A robot's camera mast needs its straight middle piece. Heights count from the lower row of screws. Below, a plug 49.7 mm square reaches up to 32 mm and is held by M6 screws, 17 mm to each side of the middle, from front and rear. Above, a cap with a plug of the same width has its shoulder at 303 mm and M4 screws at 279 mm, 15 mm to each side. A rear camera is screwed on at 122 mm with two M3 screws 38 mm apart. An antenna arm sits on the left face with four M3 screws, at 79 and 87 mm, 18 mm apart. The mast's fixed cheeks end at -16 mm. Someone may lean on the camera with 200 N, 530 mm up. It works outdoors, and 60 a year are built.

Square box section gives flat faces for camera and antenna arm, and it can be bought. I take 6061 tube, 56 mm square with 3 mm walls. That isn't a stock size, so it is milled from tube 60 mm square with 5 mm walls, 2 mm off each outer face. Its raw 50 mm inside leaves the plugs 0.3 mm of play, so nothing has to be machined inside.

The worst push gives 200 × 0.53 = 106 N m at the lower screws. With a section modulus of 10,700 mm³, less about a fifth for the screw holes, that is 12 MPa, so strength doesn't set the wall. The M3 threads do: 3 mm gives them six turns, and no nuts are needed inside a closed tube.

The piece is sawn to 315 mm, from -12 to 303, which leaves 4 mm to the cheeks. Its outside is then milled to 56 mm and the long edges are rounded to 3 mm. All holes are drilled in a jig: 6.6 and 4.5 mm through front and rear walls for the plugs' screws, and six M3 threads. It is anodised black.

The part in build123d (millimetres):

```python
"""Mast tube. Heights (z) are measured from the ground under the robot; the lower row of screws, the brief's zero, is at 378."""

from functools import cache
from build123d import *

X, Y, Z = Vector(1, 0, 0), Vector(0, 1, 0), Vector(0, 0, 1)  # right, forward, up
SIDES = (-1, 1)
CENTRE = [(0, 0)]
CLEAR = {3: 3.4, 4: 4.5, 5: 5.5, 6: 6.6, 8: 9}


def grid(us, vs):
    return [(u, v) for u in us for v in vs]


def both(*sizes):
    return [side * size for size in sizes for side in SIDES]


MAST_W = 56
MAST_WALL = 3
MAST_ZS = (366, 681)
HEEL_SCREWS, MAST_CAP_SCREWS = grid(both(17), [378]), grid(both(15), [657])
REAR_CAMERA_Z, REAR_CAMERA_HOLES = 500, grid(both(19), [0])
LEFT_ARM_Z = 484
LEFT_ARM_SCREWS = grid(both(9), (-19, -27))


def panel(u0, u1, v0, v1, r=0):
    with BuildSketch() as s:
        with Locations(((u0 + u1) / 2, (v0 + v1) / 2)):
            RectangleRounded(u1 - u0, v1 - v0, r) if r else Rectangle(u1 - u0, v1 - v0)
    return s.sketch


def block(w, h, r=0, at=(0, 0)):
    return panel(at[0] - w / 2, at[0] + w / 2, at[1] - h / 2, at[1] + h / 2, r)


def merged(*shapes, less=(), within=None, r=0):
    """Shapes joined, others taken away, and every corner that is left rounded."""
    with BuildSketch() as s:
        add(list(shapes))
        if less:
            add(list(less), mode=Mode.SUBTRACT)
        if within:
            add(within, mode=Mode.INTERSECT)
        if r:
            ends = [(e @ t, e % t) for e in s.edges() for t in (0, 1)]
            ways = lambda v: [way for at, way in ends if (at - Vector(v)).length < 1e-4]
            fillet([v for v in s.vertices() if ways(v)[0].cross(ways(v)[1]).length > 0.02], r)
    return s.sketch


def pad(sketch, axis, start, end, mode=Mode.ADD):
    """Extrudes a sketch along X (drawn in y, z), Y (x, z) or Z (x, y) from one level to another."""
    plane = Plane.YZ if axis == X else Plane.XZ if axis == Y else Plane.XY
    extrude(Pos(axis * min(start, end)) * (plane * sketch), amount=abs(end - start), dir=axis, mode=mode)


def on(way, level, points=CENTRE):
    """Places on the face that looks along way; the points hold the two other coordinates."""
    k = [abs(c) for c in way].index(1)
    return [Plane(origin=(*p[:k], level, *p[k:]), x_dir=Y if k == 0 else X, z_dir=way).location for p in points]


def drill(places, d, depth):
    with Locations(*places):
        Cylinder(d / 2, depth, align=(Align.CENTER, Align.CENTER, Align.MAX), mode=Mode.SUBTRACT)


def box_section(w, h, wall):
    return merged(block(w, h, wall), less=[block(w - 2 * wall, h - 2 * wall)])


@cache
def make_mast_tube():
    w = MAST_W / 2
    with BuildPart() as p:
        pad(box_section(MAST_W, MAST_W, MAST_WALL), Z, *MAST_ZS)
        drill(on(Y, w, HEEL_SCREWS), CLEAR[6], MAST_W)
        drill(on(Y, w, MAST_CAP_SCREWS), CLEAR[4], MAST_W)
        drill(on(-Y, -w, [(x, REAR_CAMERA_Z + z) for x, z in REAR_CAMERA_HOLES]), 3, MAST_WALL)
        drill(on(-X, -w, [(y, LEFT_ARM_Z + z) for y, z in LEFT_ARM_SCREWS]), 3, MAST_WALL)
    return p.part


result = make_mast_tube()
```
